A sewer crawler raises its camera on arms swung by a cross shaft. This piece covers the shaft's drive and carries its bearings. x runs rearward, z up; the deck is z = 58.

- Deck opening x −33 to 138, y ±21, with a 2 mm O-ring round it; M4 threads at (−37, ±32), (14, ±32), (146.5, 0 and ±24).
- Shaft along y at x 107, z 92: bearings 28 × 7, inner faces at y ±25.5; 42 mm seal caps on y ±37, four M3 on a 35 circle at 45°.
- Arm posts at (67, ±37, 76): 10 mm spigot, M5, 0.8 kN along the arm, 34 mm outside the face.
- Lead screw at z 62, thrust 2.4 kN both ways when the folded arms are knocked. End blocks, 41.4 wide with 2 mm chamfers on the upright edges of their outer faces, tops at z 79, fill x 51–61 and 128–138; M3 screws at y ±16.5.
- Motor 32 × 72 ahead of x 51.
- Yoke on the shaft: 13.5 radius, y ±19.8.
- Upright M16 × 1.5 cable socket at x −24.
- Arms swing outside y ±41.
- IP68, 0.5 bar inside; 200 a year.

Shaft bearings, arm posts and end blocks all sit in this one piece, so it is milled from a solid 6061 block, and both shaft seats are bored from their own sides.

The sides are 16 mm thick below the shelf and 17 mm above it. That holds an 11.5 mm deep bearing and cap seat with a shoulder behind it, and full M5 threads for the arm posts.

The end blocks hang from a shelf at z 79. Their screws only locate them: the rear block backs onto the end wall, the front one onto two ribs. Inside the block's chamfers the ribs bear on 2.1 mm at each side over 21 mm of height, so 2.4 kN is about 27 MPa on average.

Above the shaft the room goes up to z 114 and leaves a 4 mm roof, 8.5 mm clear of the yoke's hub. The cable socket stands in a notch with a 7 mm floor, so its plug sits lower. The front feet are 5 mm thick in open pockets. The three rear screws go down deep counterbores in the 14 mm end wall.

CAD program (build123d, mm):

```python
"""Lift housing."""

import math
from build123d import *

DECK_TOP = 58
SEAT = {"6002": 32.01, "6902": 28.01, "6803": 26.02, "6805": 36.98, "6701": 18.01}
SHAFT_X = 107
SHAFT_Z = 92
LINK_DX, LINK_DZ = -40, -16  # from the shaft to the arm posts
HOUSING_FRONT, HOUSING_REAR, HOUSING_HALF, HOUSING_TOP, HOUSING_EDGE = -42, 152, 37, 118, 5
NOTCH_REAR, NOTCH_HALF, NOTCH_Z, LIFT_SOCKET_X = -10, 16, 86, -24
WELL, SHELF_Z, THRUST_RIB_X, THRUST_RIB_Y = (-33, 138, -21, 21), 79, 43, 16.6  # the room for motor and lead screw
HOUSING_FEET, HOUSING_BOLTS = [(x, y) for x in (-37, 14) for y in (-32, 32)], [(146.5, y) for y in (-24, 0, 24)]
THRUST_BLOCKS = (61, 128)
BLOCK_T = 10
BLOCK_SCREW_Y = 16.5
LIFT_BEARING_Y = 25.5
CAP_PCD = 35
JOURNAL = 10
PITCH = {1.6: 0.35, 2: 0.4, 2.5: 0.45, 3: 0.5, 4: 0.7, 5: 0.8, 6: 1}
CLEARANCE = {1.6: 1.8, 2: 2.4, 2.5: 2.9, 3: 3.4, 4: 4.5, 5: 5.5, 6: 6.6}
HEAD = {1.6: 3, 2: 3.8, 2.5: 4.5, 3: 5.5, 4: 7, 5: 8.5, 6: 10}
X, Y, Z = Vector(1, 0, 0), Vector(0, 1, 0), Vector(0, 0, 1)
SIDES = (-1, 1)
CUT, KEEP = Mode.SUBTRACT, Mode.INTERSECT


def polar(r, degrees):
    return r * math.cos(math.radians(degrees)), r * math.sin(math.radians(degrees))


def circle_of(diameter, count, start=0):
    return [polar(diameter / 2, start + 360 * k / count) for k in range(count)]


def outline(points):
    """A face through (u, v) corners. (u, v, r) rounds that corner; (u, v, "arc") is a point on an arc between its neighbours."""
    spots, path = [Vector(p[0], p[1]) for p in points], []
    for k, point in enumerate(points):
        here = spots[k]
        if len(point) == 2 or point[2] == "arc":
            path.append((here, len(point) == 3))
            continue
        a, b = (spots[k - 1] - here).normalized(), (spots[(k + 1) % len(spots)] - here).normalized()
        half = math.radians(a.get_angle(b)) / 2
        leg, middle = point[2] / math.tan(half), point[2] / math.sin(half) - point[2]
        path += [(here + a * leg, False), (here + (a + b).normalized() * middle, True), (here + b * leg, False)]
    edges = []
    for k, (here, on_arc) in enumerate(path):
        after, after_on_arc = path[(k + 1) % len(path)]
        if on_arc:
            edges.append(Edge.make_three_point_arc(path[k - 1][0], here, after))
        elif not after_on_arc and (after - here).length > 1e-6:
            edges.append(Edge.make_line(here, after))
    return Face(Wire(edges))


def rect(u0, u1, v0, v1, r=0, grow=0):
    corners = [(u0 - grow, v0 - grow), (u1 + grow, v0 - grow), (u1 + grow, v1 + grow), (u0 - grow, v1 + grow)]
    return outline([(*c, r + grow) if r else c for c in corners])


def plane_at(axis, level):
    """Sketch planes: (y, z) across x, (x, z) across y, (x, y) across z."""
    return {"x": Plane.YZ.offset(level), "y": Plane.XZ.offset(-level), "z": Plane.XY.offset(level)}[axis]


def spots(axis, level, points):
    return [plane_at(axis, level).from_local_coords(Vector(*p)) for p in points]


def slab(sketch, axis, start, end, mode=Mode.ADD):
    """Extrudes a sketch, or several, along an axis from start to end."""
    faces = [plane_at(axis, start) * f for f in (sketch if isinstance(sketch, list) else [sketch])]
    extrude(faces, abs(end - start), dir={"x": X, "y": Y, "z": Z}[axis] * math.copysign(1, end - start), mode=mode)


def bored(places, way, profile, mode=CUT):
    """A round feature of (radius, depth) corners at each place, going in along way."""
    tool = Solid.revolve(Plane.XZ * outline([(0, profile[0][1]), *profile, (0, profile[-1][1])]), 360, Axis.Z)
    add([Plane(p, z_dir=way) * tool for p in places], mode=mode)


def drilled(places, way, d, depth):
    bored(places, way, [(d / 2, 0), (d / 2, depth)])


def tapped(places, way, m, depth):
    """A blind thread, and the tap drill's run-out under it."""
    core = (m - PITCH[m]) / 2
    bored(places, way, [(m / 2, 0), (m / 2, depth), (core, depth), (core, depth + 2 * PITCH[m])])


def counterbored(places, way, m, seat, depth):
    head, shank = math.ceil(2 * HEAD[m] + 1) / 4, CLEARANCE[m] / 2
    bored(places, way, [(head, 0), (head, seat), (shank, seat), (shank, depth)])


def bearing_seat(number, depth):
    r = SEAT[number] / 2
    return [(r + 0.4, 0), (r, 0.4), (r, depth)]


BLOCK_MIDDLES = (THRUST_BLOCKS[0] - BLOCK_T / 2, THRUST_BLOCKS[1] + BLOCK_T / 2)


def post_seat(place, way, depth):
    drilled([place], way, JOURNAL + 0.1, 1.6)
    tapped([place], way, 5, depth + 1.5)


half, top, edge = HOUSING_HALF, HOUSING_TOP, HOUSING_EDGE
with BuildPart() as part:
    slab(outline([(HOUSING_FRONT, -half, 3), (HOUSING_REAR - 7, -half), (HOUSING_REAR, 7 - half), (HOUSING_REAR, half - 7), (HOUSING_REAR - 7, half), (HOUSING_FRONT, half, 3)]), "z", DECK_TOP, top)
    slab(outline([(-half, DECK_TOP), (half, DECK_TOP), (half, top - edge), (half - edge, top), (edge - half, top), (-half, top - edge)]), "x", HOUSING_FRONT, HOUSING_REAR, KEEP)
    slab(outline([(HOUSING_FRONT, DECK_TOP), (HOUSING_REAR, DECK_TOP), (HOUSING_REAR, top - 11), (HOUSING_REAR - 11, top), (HOUSING_FRONT + edge, top), (HOUSING_FRONT, top - edge)]), "y", -half, half, KEEP)
    slab(rect(HOUSING_FRONT - 20, NOTCH_REAR, -NOTCH_HALF, NOTCH_HALF, 8.5), "z", NOTCH_Z, top, CUT)
    for x, y in HOUSING_FEET:
        side = math.copysign(1, y)
        slab(rect(x - (20 if x < 0 else 5.2), x + 5.2, *sorted((y - side * 5.2, y + side * 20)), 5.2), "z", DECK_TOP + 5, top, CUT)
    drilled(spots("z", DECK_TOP, HOUSING_FEET), Z, CLEARANCE[4], 5)
    counterbored(spots("z", top, HOUSING_BOLTS), -Z, 4, 17, top - DECK_TOP)
    # Rooms for the motor and the yoke. Two ribs and the rear wall back the blocks against the lead screw's thrust
    face = THRUST_BLOCKS[0] - BLOCK_T
    slab([rect(WELL[0], THRUST_RIB_X, *WELL[2:], 4.2), rect(THRUST_RIB_X, face, -THRUST_RIB_Y, THRUST_RIB_Y), rect(face, *WELL[1:], 2.2)], "z", DECK_TOP, SHELF_Z, CUT)
    slab([rect(-5, THRUST_RIB_X, -20, 20, 8.5), rect(*THRUST_BLOCKS, -20, 20, 6.5)], "z", SHELF_Z, top - 4, CUT)
    drilled([(LIFT_SOCKET_X, 0, NOTCH_Z)], -Z, 16, NOTCH_Z - SHELF_Z)  # M16 x 1.5 for the socket
    tapped([(x, s * BLOCK_SCREW_Y, SHELF_Z) for x in BLOCK_MIDDLES for s in SIDES], Z, 3, 8.8)
    for s in SIDES:
        seat = half - LIFT_BEARING_Y
        bored([(SHAFT_X, s * half, SHAFT_Z)], -s * Y, [*bearing_seat("6902", seat), (11.5, seat), (11.5, half)])
        tapped([(SHAFT_X + u, s * half, SHAFT_Z + v) for u, v in circle_of(CAP_PCD, 4, 45)], -s * Y, 3, 5.8)
        post_seat((SHAFT_X + LINK_DX, s * half, SHAFT_Z + LINK_DZ), -s * Y, 9.3)

result = part.part
```
